- The only working part of a pool cleaner: a tube that suction outside pulls open and fast flow inside snaps shut, about six times a second, 800 h a year.
- Datum: the end face of its housing, distances along the flow.
- Housing: bore 41.2 mm at 0, 41.8 mm at 21; from 55 to 140, at least 47.9 mm; at 143, 42 mm. The inlet end bears on the face and must seal in the first 12 mm. Up to 10 mm of room before the face, 46 mm across.
- Outlet pipe: begins at 127, 31 mm outside, with 0.7 mm barbs at 130.5 and 139. A rigid ring of 35.6 mm bore lies round the outlet end from 134 to 139. Nothing beyond 145.
- Water: 70 l/min at 12 kPa; the open bore should exceed 26 mm.
- Owner-replaceable; 100,000 a year.

At rest it must nearly close, yet open to a full bore, so a round tube is flattened to a waist. There the slit is 43.6 mm wide and 3 mm high at its middle; its 92 mm perimeter can open to 29 mm round.

TPE is injection moulded and stripped off two cores that meet at the waist. The lips are 2.4 mm thick and the folds only 1.6 mm, round a 2.2 mm inside radius. Thinner folds strain less: 0.8/3.0 = 27% if drawn straight. Filling at both folds puts the weld lines in the middle of the lips, which bend least. Life is to be tested.

The inlet side narrows slowly; the outlet side opens steeply, with six lengthwise ribs on each face to keep it from collapsing. A 45 mm flange bears on the housing, and three ribs of 42.9 mm seal in its bore by about 0.8 mm of radial squeeze. At the outlet a collar with a groove holds the rigid ring, so the barbs can't spread it.

The part in CadQuery (millimetres):

```python
"""Diaphragm. z runs along the flow; the brief's datum, the end face of the housing, lies at z = 29 (NOSE_S)."""

import math
import cadquery as cq

INLET, OUTLET = 22, 172
DIAPHRAGM_BORE = 15.5
DIAPHRAGM_ROWS = [(43, 17.9, 17.9, 45), (55, 19, 16, 55), (75, 21, 11.8, 72), (100, 22.9, 6.6, 85), (118, 23.4, 4.1, 88.5), (126, 23.4, 3.9, 89), (133, 23, 6, 86), (143, 20.6, 12.5, 70), (153, 17.9, 17.9, 45)]
DIAPHRAGM_ROOM = [(43, 15.5, 15.5, 45), (55, 16.7, 13.6, 56), (75, 19, 9.4, 75), (100, 21.2, 4.2, 89), (118, 21.8, 1.7, 93.5), (126, 21.8, 1.5, 94), (133, 21.3, 3.6, 91), (143, 18.6, 10.1, 73), (153, 15.5, 15.5, 45)]
WAIST = 126
DIAPHRAGM_RIBS, DIAPHRAGM_RIB = (2.6, 7.8, 13), 2.4
SEAL_R = 21.45  # the three sealing ribs are squeezed by 13 to 15% in the housing
RING_S, RING_R = (163, 168), (17.8, 19.5)
NOSE_S = 29


def between(rows, s):
    """The row at s, on curves that pass through the given rows and never overshoot them."""
    k = min(max(sum(r[0] <= s for r in rows) - 1, 0), len(rows) - 2)
    rate = lambda i, j: (rows[i + 1][j] - rows[i][j]) / (rows[i + 1][0] - rows[i][0])

    def slope(i, j):
        p, q = rate(max(i - 1, 0), j), rate(min(i, len(rows) - 2), j)
        return 2 * p * q / (p + q) if p * q > 0 else 0

    a, b = rows[k], rows[k + 1]
    h = b[0] - a[0]
    u = (s - a[0]) / h
    return [(1 + 2 * u) * (1 - u) ** 2 * a[j] + u * (1 - u) ** 2 * h * slope(k, j) + u * u * (3 - 2 * u) * b[j] + u * u * (u - 1) * h * slope(k + 1, j) for j in range(len(a))]


def turned(*points):
    """A round piece: half its section, as r and height, revolved about z."""
    return cq.Workplane("XZ").polyline(points).close().revolve(360, (0, 0, 0), (0, 1, 0))


def oval(rows, s0, s1):
    """The flattened part of the diaphragm between s0 and s1. Each section is four tangent arcs: two folds and two lips."""
    count, wires = round((s1 - s0) / 5), []
    for k in range(count + 1):
        s, a, b, angle = between(rows, s0 + (s1 - s0) * k / count)
        crown = math.tan(math.radians(90 - angle) / 2)
        fold = (b - crown * a) / (1 - crown)
        x = a - fold + fold * math.cos(math.radians(angle))
        y = fold * math.sin(math.radians(angle))
        points = [cq.Vector(u, v, s) for u, v in ((x, -y), (a, 0), (x, y), (0, b), (-x, y), (-a, 0), (-x, -y), (0, -b), (x, -y))]
        wires.append(cq.Wire.assembleEdges([cq.Edge.makeThreePointArc(*points[i:i + 3]) for i in range(0, 8, 2)]))
    return cq.Workplane(obj=cq.Solid.makeLoft(wires))


first, last, bore = DIAPHRAGM_ROWS[0][0], DIAPHRAGM_ROWS[-1][0], DIAPHRAGM_BORE

tube = oval(DIAPHRAGM_ROWS, first, WAIST).union(oval(DIAPHRAGM_ROWS, WAIST, last))

for x in DIAPHRAGM_RIBS:  # they keep the outlet open against the suction
    crown = math.sqrt(18.6**2 - x * x)
    half = [(1, WAIST - 3), (crown * 0.62, WAIST + 1), (crown * 0.95, WAIST + 12), (crown, last + 1)]
    outline = half + [(-y, s) for y, s in half[::-1]]
    for side in (1, -1):
        tube = tube.union(
            cq.Workplane("YZ", origin=(side * x - DIAPHRAGM_RIB / 2, 0, 0))
            .polyline(outline)
            .close()
            .extrude(DIAPHRAGM_RIB)
        )

ribs = [p for s in (NOSE_S + 2, NOSE_S + 5.5, NOSE_S + 9) for p in ((19.2, s - 1), (SEAL_R, s), (SEAL_R, s + 0.8), (19.2, s + 1.8))]
inlet_end = turned((0, INLET), (19.4, INLET), (21.5, INLET + 1.5), (22.5, INLET + 4), (22.5, NOSE_S), (19.2, NOSE_S), *ribs, (18.4, first + 0.5), (0, first + 0.5))
outlet_end = turned((0, last - 0.5), (19, last - 0.5), (RING_R[1], last + 3), (RING_R[1], RING_S[0]), (RING_R[0], RING_S[0]), (RING_R[0], RING_S[1]), (RING_R[1], RING_S[1]), (RING_R[1] - 1, OUTLET), (0, OUTLET))
inlet_bore = turned((0, INLET), (bore + 1.2, INLET), (bore + 0.5, INLET + 2), (bore + 0.2, first), (0, first))
outlet_bore = turned((0, last), (bore - 0.3, last), (bore - 0.1, OUTLET - 1), (bore + 0.6, OUTLET), (0, OUTLET))

result = (
    tube.union(inlet_end)
    .union(outlet_end)
    .cut(oval(DIAPHRAGM_ROOM, first, WAIST))
    .cut(oval(DIAPHRAGM_ROOM, WAIST, last))
    .cut(inlet_bore)
    .cut(outlet_bore)
)
```
